The power socket of a motor needs a block under it to lift it off the terminal box, 12,000 a year.

Datum: the box's flat top. Above sits the socket, with a flange 35 mm square, four M3 screws at 27 mm pitch each way and a 0.5 mm gasket. Its back is 24 mm across and its solder cups end 8 mm under the flange. They must end at least 3 mm above the datum, because the leads are coiled in the box below. Two of the four coil higher, inside the block: they reach 26.6 mm across and 4.3 mm above the datum.

The box has M3 threads on the same pitch and a cross-shaped opening, 32.6 by 21 mm each way. A 2 mm rubber gasket, trimmed to 43.6 mm across its corners, seals the block to the box. It should be squeezed by a fifth, no matter how hard the screws are pulled. The block must be earthed to the box by bare metal. Washdown, IP67.

It is a short, open block in quantity, so I die-cast it in A380, with draft on the sides and in the bore, and mill the underside.

The top is 35 mm square to match the socket's flange. A bore of 27 mm, wider toward the box, clears the socket's 24 mm back and the leads' 26.6 mm coils. The body is 10 mm high and stands on feet of 1.6 mm. With the top gasket squeezed, the socket sits 12 mm above the box, and its solder cups end 4 mm above it.

The feet are what is left of the four corners outside a milled round of 22 mm radius; the gasket lies inside that round. At 1.6 mm they stop the block when the 2 mm gasket has lost a fifth, so the screws can't crush it. Their bare ends also make the earth contact. Four 3.4 mm holes pass the M3 screws.

The model, in CadQuery:

```python
"""Socket riser. z = 0 is the underside that presses on the lower gasket, 1.6 above the box's top; the feet reach down to the box."""

from math import radians, tan
import cadquery as cq

STOCK = 0.5
CLEAR = {2: 2.2, 2.5: 2.9, 3: 3.4, 4: 4.5, 5: 5.5}
POWER_FLANGE, POWER_HOLES = (35, 35, 3), (27, 27)
SOCKET_CORNER = 3
RISER_HIGH, RISER_BORE = 10, 27
THICK_GASKET = 2
SQUEEZED = 0.8
RISER_FEET, RISER_FEET_R = THICK_GASKET * SQUEEZED, 22  # the riser's bare corners stand on the box: they earth it and set the gasket's squeeze


def lean(length, angle):
    return length * tan(radians(angle))


def socket_riser_casting():
    foot = -RISER_FEET - STOCK
    high = RISER_HIGH - foot
    half = POWER_FLANGE[0] / 2 + lean(high, 1.5)
    base = cq.Workplane("XY", origin=(0, 0, foot))
    outline = cq.Sketch().rect(2 * half, 2 * half).vertices().fillet(SOCKET_CORNER)
    bore = base.circle(RISER_BORE / 2 + lean(high, 3)).extrude(high, taper=3)
    return (
        cq.Workplane("XY", origin=(0, 0, foot))
        .placeSketch(outline)
        .extrude(high, taper=1.5)
        .cut(bore)
    )


stock = (
    cq.Workplane("XY", origin=(0, 0, -RISER_FEET))
    .rect(2 * RISER_FEET_R, 2 * RISER_FEET_R)
    .extrude(-STOCK)
)
recess = cq.Workplane("XY").circle(RISER_FEET_R).extrude(-RISER_FEET)
holes = (
    cq.Workplane("XY")
    .rarray(*POWER_HOLES, 2, 2)
    .circle(CLEAR[3] / 2)
    .extrude(RISER_HIGH)
)

riser = socket_riser_casting().cut(stock).cut(recess).cut(holes)

result = riser
```
